A spring-applied brake grips a lined disc that turns with the motor's shaft. This part is the disc's carrier.

Two friction rings, 45 inside, 51.8 outside and 1.25 thick, are bonded to it, one on each face. It rides on a steel hub with twelve straight splines, each 4 wide, 32 over the tips and 28.6 at the roots. It must slide along them by about 0.1 mm each time the brake lifts, without sticking, and pass on 3.8 N m when the brake holds. A magnet works right beside it and must not drag it along. Speed is up to 6000 rpm, temperature up to 120 °C, and there is no lubrication. 20,000 are needed a year.

Free sliding next to a magnet asks for a carrier that is non-magnetic and doesn't rust in its splines. Stainless 304 is both, and needs no plating that would wear off the flanks. A compound die blanks it from 1.5 mm sheet, with the splined hole true to the rim.

The outside is 51.8, equal to the linings, so they are backed right to the edge. The hole has twelve slots 4.15 wide, which gives 0.15 play on the hub's splines, and 0.3 mm of radial clearance at tips and roots. The flanks therefore carry the torque.

Each flank touches over about 1.4 × 1.5 mm. At a radius of 15.3, 3.8 N m is 250 N on twelve flanks, or 10 MPa, so thin sheet is enough. The price is about half a degree of free play when the brake holds.

CAD program (FreeCAD, mm):

```python
"""Disc core."""

import math

import FreeCAD as App
import Part
from FreeCAD import Vector

SHEET_T = 1.5
DISC_D = 51.8
SPLINES = 12
SPLINE_D = 32
SPLINE_ROOT_D = 28.6
SPLINE_W = 4
SPLINE_PLAY = 0.15


def spline(z, play):
    """Twelve straight-sided splines."""
    tip_r = SPLINE_D / 2 + 2 * play
    root_r = SPLINE_ROOT_D / 2 + 2 * play
    half_w = (SPLINE_W + play) / 2
    tip_x = math.sqrt(tip_r**2 - half_w**2)
    root_x = math.sqrt(root_r**2 - half_w**2)
    pitch = 360 / SPLINES

    def polar(x, y, angle):
        return App.Rotation(Vector(0, 0, 1), angle).multVec(Vector(x, y, z))

    edges = []
    for i in range(SPLINES):
        angle = i * pitch
        next_angle = (i + 1) % SPLINES * pitch
        p1 = polar(root_x, -half_w, angle)
        p2 = polar(tip_x, -half_w, angle)
        p3 = polar(tip_x, half_w, angle)
        p4 = polar(root_x, half_w, angle)
        p5 = polar(root_x, -half_w, next_angle)
        edges += [
            Part.LineSegment(p1, p2).toShape(),
            Part.Arc(p2, polar(tip_r, 0, angle), p3).toShape(),
            Part.LineSegment(p3, p4).toShape(),
            Part.Arc(p4, polar(root_r, 0, angle + pitch / 2), p5).toShape(),
        ]
    return Part.Face(Part.Wire(edges))


core = Part.makeCylinder(DISC_D / 2, SHEET_T)
core = core.cut(spline(0, SPLINE_PLAY).extrude(Vector(0, 0, SHEET_T)))

result = core
Part.show(result)
```
